This fitting joins a 7 mm bore rubber hose to a threaded glass neck on a condenser. Users unscrew the cap that holds it and replace it by hand.

Take the sealing face as zero, outward positive.

- Inward: a silicone ring, 2 mm thick with a 7.2 mm hole, must stay on the fitting when it is removed. In use the ring is squeezed to 1.6 mm against the glass rim. The glass bore is 8.5 mm and should centre the fitting.
- Outward: the cap's ceiling presses on the fitting with about 90 N. The cap is 2.5 mm thick there, with a 9 mm hole. Its thread crests leave 12.3 mm.
- Total reach outward: 35 mm at most.

The hose pulls 50 N outward, or 20 N across near the tip. Water flows at 1 L/min and 0.5 bar. Autoclaving is at 121 °C. Two per condenser, 4,000 a year.

Polypropylene bears steam at 121 °C and gives enough to strip a small undercut, and 4,000 a year carries an injection mould.

A flange 11.6 mm across and 2.5 mm thick passes the cap's thread and takes its push. Inward, a 7.8 mm spigot centres in the glass, and its 8.1 mm bead keeps the ring on. That bead is only 0.15 mm high, so it strips from the core. The same core forms the sealing face, so no parting line crosses the seal.

Outward, an 8.4 mm shank passes the cap's hole, with two crests of about 8.4 mm that stretch the hose by 20%. Their steeper backs face the flange and resist pulling off. The nose narrows to 7.2 mm and is rounded to start the hose.

The bore is 4 mm, where the water runs at 1.3 m/s. It widens to 4.3 mm at both ends so that two core pins draw out. Beside the flange, 20 N across gives 20 × 16.5 / 55 = 6 MPa.

The part in build123d (millimetres):

```python
"""Hose barb. Beaded spigot for the gasket, flange, and a ridged shank that passes through the cap."""

from build123d import *

CAP_TOP = 2.5
CREST_R, ROOT_R, NOSE_R, BARB_OUT = 4.2, 3.8, 3.6, 19
RIDGES, RIDGE_FIRST, RIDGE_PITCH, RIDGE_BACK = 2, 8, 5.5, 1
FLANGE_R, FLANGE_H = 5.8, 2.5  # passes the crests of the cap's thread, 12.3 across
SPIGOT_R, SPIGOT_L, SPIGOT_BEAD = 3.9, 4, 0.15  # centres in the glass neck's bore and keeps the gasket on the rim
BARB_BORE_R, PIN_DRAFT = 2, 0.15
BARB_H = FLANGE_H + CAP_TOP + BARB_OUT
PIN_MEET = (BARB_H - SPIGOT_L) / 2
GASKET_T = 2
GASKET_HOLE_R = 3.6


def turned(section):
    """A closed half section, with its corners rounded, revolved about Z."""
    with BuildPart() as body:
        with BuildSketch(Plane.XZ) as half:
            with BuildLine():
                Polyline([p[:2] for p in section], close=True)
            make_face()
            for r, z, radius in (p for p in section if len(p) == 3):
                fillet(half.vertices().sort_by_distance((r, z))[0], radius)
        revolve(axis=Axis.Z)
    return body.part


cap_top = FLANGE_H + CAP_TOP
roots = [cap_top + RIDGE_FIRST + k * RIDGE_PITCH for k in range(RIDGES)]
spigot = [(GASKET_HOLE_R - 0.1, -SPIGOT_L), (SPIGOT_R + SPIGOT_BEAD, -GASKET_T - 0.5), (SPIGOT_R, -GASKET_T - 0.1),
          (SPIGOT_R, -0.5), (SPIGOT_R + 0.2, 0)]
flange = [(FLANGE_R, 0), (FLANGE_R, FLANGE_H), (CREST_R, FLANGE_H, 0.2), (CREST_R, cap_top)]
ridges = [p for z in roots for p in ((ROOT_R, z), (CREST_R, z + RIDGE_BACK, 1))]
bore = [(BARB_BORE_R + PIN_DRAFT, BARB_H), (BARB_BORE_R, PIN_MEET), (BARB_BORE_R + PIN_DRAFT, -SPIGOT_L)]

result = turned([*spigot, *flange, *ridges, (NOSE_R, BARB_H, 0.6), *bore])
```
